Between squeezes of a mortar gun, a smooth 8 mm rod of 44 HRC must not slide back under 1,930 N, yet a thumb must be able to free it. The piece that does this hangs on a fixed hook: a neck 11 mm wide over its fillets, with two lugs, 16.4 mm over both, that bear on the piece's rear face about 16.6 mm above the rod's axis. A spring of 11.2 mm outside diameter pushes its front face back, it waits with its top leaning 14° forward, and a stop allows the thumb 7° of swing. Expect wet grit, friction down to 0.12, and 50,000 pieces a year.

The back pressure itself can do the holding: a plate hung from its top is dragged by the rod until its hole bites.

- A slot 11.2 mm wide and 9.2 mm deep straddles the neck. The two prongs, 5.4 mm wide at the top, lie on the lugs.
- The hole is 8.3 mm and slants by 9°. It comes in line with the rod after 4.7° of the 7° swing, and at the stop it is still free.
- A countersink from behind leaves a land of 3.3 mm, measured along the slanted hole between the edges that bite. When the hole is cocked, these edges stand √(8.3² + 3.3² − 8²) = 3.97 mm apart along the rod. Pushed 16.6 mm off the axis, it holds in principle from a friction of 3.97 / (2 x 16.6) = 0.12. That is the lowest friction expected, with nothing in hand, so neither the land nor the hole may come out larger.
- Below the rod the lever widens to 30 mm and bends back by 35° into a rounded thumb tail.

I estimate 1,150 MPa at full load. So it is 3 mm 42CrMo4 strip, stamped, bent, reamed, hardened to 50 HRC and coated with zinc flake, without acid pickling: electroplating could let hydrogen crack steel this hard.

The model, in OpenSCAD:

```openscad
// Release lever. The rod passes the origin, and the fork points toward +y.

$fn = 96;
eps = 0.01;

ROD_D = 8;
LEVER_T = 3;
LEVER_TOP = 19.5;
LEVER_KNEE = 19.5;
LEVER_TAIL = 15;
LEVER_TOP_W = 22;
LEVER_W = 30;
LEVER_BEND = 35;
LEVER_BEND_R = 8.5;
LEVER_TAIL_R = 12;
// countersunk behind, so that it holds from a friction of 0.12
LEVER_HOLE = 8.3;
LEVER_LAND = 3.3;
HOLE_SLANT = 9;
FORK_SLOT_W = 11.2;
FORK_SLOT_L = 9.2;

// Degrees that a hole turns on the rod until its edges, length apart, bite.
function cocking(hole, length) =
    acos(ROD_D / norm([hole, length])) - atan2(length, hole);

LEVER_TILT = HOLE_SLANT + cocking(LEVER_HOLE, LEVER_LAND);
LAND_Z = (LEVER_LAND * cos(HOLE_SLANT) - LEVER_HOLE * sin(HOLE_SLANT)) / 2;
LEVER_HOLE_AT = [0, -LAND_Z * tan(LEVER_TILT), LAND_Z];

// One side of the lever, from the floor of the fork's slot down to the knee: [x, y, radius]
lever_side = [
    [FORK_SLOT_W / 2, LEVER_TOP - FORK_SLOT_L, 2.5],
    [FORK_SLOT_W / 2, LEVER_TOP, 1.5],
    [LEVER_TOP_W / 2, LEVER_TOP, 2],
    [LEVER_W / 2, 3 - LEVER_KNEE, 20],
    [LEVER_W / 2, -LEVER_KNEE, 0],
];

// One side of the tail, from the bend to its end: [x, y, radius]
tail_side = [
    [LEVER_W / 2, eps, 0],
    [LEVER_W / 2, -LEVER_TAIL, LEVER_TAIL_R],
];

function xy(p) = [p[0], p[1]];
function unit(v) = v / norm(v);

// Points of the arc that rounds corner p between its neighbours a and b
function corner(a, p, b, radius, steps = $fn / 4) =
    radius == 0 ? [p] :
    let (
        u = unit(a - p),
        v = unit(b - p),
        half = acos(u * v) / 2,
        centre = p + unit(u + v) * radius / sin(half),
        from = p + u * radius / tan(half) - centre,
        start = atan2(from[1], from[0]),
        turn = sign(cross(p - a, b - p)) * (180 - 2 * half)
    )
    [for (i = [0:steps])
        let (angle = start + turn * i / steps)
        centre + radius * [cos(angle), sin(angle)]];

// Closed outline with rounded corners, from its side at +x
module outline(side) {
    points = concat(
        side,
        [for (i = [len(side) - 1:-1:0]) [-side[i][0], side[i][1], side[i][2]]]
    );
    n = len(points);
    polygon([
        for (i = [0:n - 1])
            each corner(
                xy(points[(i + n - 1) % n]),
                xy(points[i]),
                xy(points[(i + 1) % n]),
                points[i][2]
            )
    ]);
}

module upper() {
    linear_extrude(LEVER_T)
        outline(lever_side);
}

// At y = -LEVER_KNEE the strip bends back into its tail
bend_z = LEVER_T + LEVER_BEND_R;

module knee() {
    translate([0, -LEVER_KNEE, bend_z])
        rotate([0, 90, 180])
            rotate_extrude(angle = LEVER_BEND)
                translate([LEVER_BEND_R, -LEVER_W / 2])
                    square([LEVER_T, LEVER_W]);
}

module tail() {
    translate([0, -LEVER_KNEE, bend_z])
        rotate([-LEVER_BEND, 0, 0])
            translate([0, 0, -bend_z])
                linear_extrude(LEVER_T)
                    outline(tail_side);
}

module hole() {
    r = LEVER_HOLE / 2;
    land = LEVER_LAND / 2;
    translate(LEVER_HOLE_AT)
        rotate([HOLE_SLANT, 0, 0])
            rotate_extrude()
                polygon([
                    [0, -LEVER_T],
                    [r, -LEVER_T],
                    [r, land],
                    [r + 2, land + 2],
                    [0, land + 2],
                ]);
}

difference() {
    union() {
        upper();
        knee();
        tail();
    }
    hole();
}
```
